- Inside a robot's elbow, a bundle of wires and air hoses enters a rotating tube. This part holds the bundle's clip on the tube's axis, so that it twists and doesn't whip.
- It hangs on an upright machined face with two M5 threads, one 16 mm above the other. Datum: midway between them.
- The tube's axis is square to that face, 102 mm below the datum and 50 mm to the left, as one looks at the face.
- The clip's screw is M5 and lies 42 mm out from the face. The bundle's middle is 16.5 mm to the side of that screw and 9.5 mm above the clip's seat.
- Pull along the axis: up to 50 N.
- The clip goes on last, through a hand hole, where nobody can hold a nut.
- Dry, closed housing; 400 needed yearly.

With no hand free for a nut, the bracket itself must carry the clip's thread. That sets the sheet: 5 mm of S235 gives M5 about six turns. It is laser-cut, bent once, tapped and zinc plated.

A strip 22 mm wide runs down from the two screws. At its lower end it reaches sideways, and a tongue 28 mm wide bends out square to the face. The tongue's outer side lies 40 mm from the screws' line, and the clip adds 9.5 mm, which puts the bundle within 0.5 mm of the axis. The thread is 85.5 mm below the datum and 10 mm from the tongue's end.

The worst section is at the lower foot hole, where 16.5 mm of width remains. There 50 N acts on a lever of 94 mm: 4,700 N mm / 68.8 mm³ = 68 MPa. It also pulls 50 mm to the side of the strip, and twists it: 2,500 N mm / 112 mm³ = 22 MPa of shear. Together that makes √(68² + 3 × 22²) = 78 MPa, against a yield of 235.

The part in FreeCAD (millimetres):

```python
"""Cable bracket. The origin is the datum, on the machined face: x points toward the tube's axis, y down, and z out of the face."""

import FreeCAD as App
import Part
from FreeCAD import Vector
import math

CLEARANCE = {3: 3.4, 4: 4.5, 5: 5.5, 6: 6.6, 8: 9, 10: 11, 12: 13.5, 16: 18}

PLATE = 5  # the sheet, in which M5 is tapped
BRACKET_HOLES, BRACKET_REACH, BRACKET_DROP, BRACKET_SIDE, BRACKET_TONGUE = ((0, -8), (0, 8)), 42, 90, 30, 28
BRACKET_OUTLINE = ((-11, -16, 4), (11, -16, 4), (11, BRACKET_DROP - BRACKET_TONGUE / 2, 5), (BRACKET_SIDE, BRACKET_DROP - BRACKET_TONGUE / 2),
                   (BRACKET_SIDE, BRACKET_DROP + BRACKET_TONGUE / 2), (-11, BRACKET_DROP + BRACKET_TONGUE / 2, 8))
TONGUE_CLIP = Vector(BRACKET_SIDE + 2 * PLATE, BRACKET_DROP - 4.5, BRACKET_REACH)  # the clip's eye lies within 0.5 of the tube's axis


def outline(points):
    """A polygon; a third number rounds that corner."""
    corners = [Vector(p[0], p[1], 0) for p in points]
    bends = []
    for i, (corner, point) in enumerate(zip(corners, points)):
        if len(point) < 3:
            bends.append((corner, None, corner))
            continue
        radius = point[2]
        back = (corners[i - 1] - corner).normalize()
        ahead = (corners[(i + 1) % len(corners)] - corner).normalize()
        half = back.getAngle(ahead) / 2
        inward = (back + ahead).normalize()
        start = corner + back * (radius / math.tan(half))
        middle = corner + inward * (radius / math.sin(half) - radius)
        end = corner + ahead * (radius / math.tan(half))
        bends.append((start, middle, end))
    edges = []
    for i, (start, middle, end) in enumerate(bends):
        if middle is not None:
            edges.append(Part.Arc(start, middle, end).toShape())
        edges.append(Part.LineSegment(end, bends[(i + 1) % len(bends)][0]).toShape())
    return Part.Face(Part.Wire(edges))


def bent_leg(origin, thickness, length, width):
    """A bend of one thickness' radius and the leg beyond it. The flat ends at the origin, heading along x."""
    def at(x, z):
        return origin + Vector(x, -width / 2, z)

    def bend(radius):
        c = radius * math.sqrt(0.5)
        return Part.Arc(at(0, 2 * thickness - radius), at(c, 2 * thickness - c), at(radius, 2 * thickness)).toShape()

    outer = bend(2 * thickness)
    inner = bend(thickness)
    top = 2 * thickness + length
    leg = Part.makePolygon([at(2 * thickness, 2 * thickness), at(2 * thickness, top), at(thickness, top), at(thickness, 2 * thickness)])
    root = Part.LineSegment(at(0, thickness), at(0, 0)).toShape()
    profile = Part.Wire([outer] + leg.Edges + [inner, root])
    return Part.Face(profile).extrude(Vector(0, width, 0))


bracket = outline(BRACKET_OUTLINE).extrude(Vector(0, 0, PLATE))
bracket = bracket.fuse(bent_leg(Vector(BRACKET_SIDE, BRACKET_DROP, 0), PLATE, BRACKET_REACH, BRACKET_TONGUE)).removeSplitter()
for x, y in BRACKET_HOLES:
    bracket = bracket.cut(Part.makeCylinder(CLEARANCE[5] / 2, PLATE, Vector(x, y, 0)))

# the thread at its major diameter
bracket = bracket.cut(Part.makeCylinder(5 / 2, PLATE, TONGUE_CLIP, Vector(-1, 0, 0)))

result = bracket
Part.show(result)
```
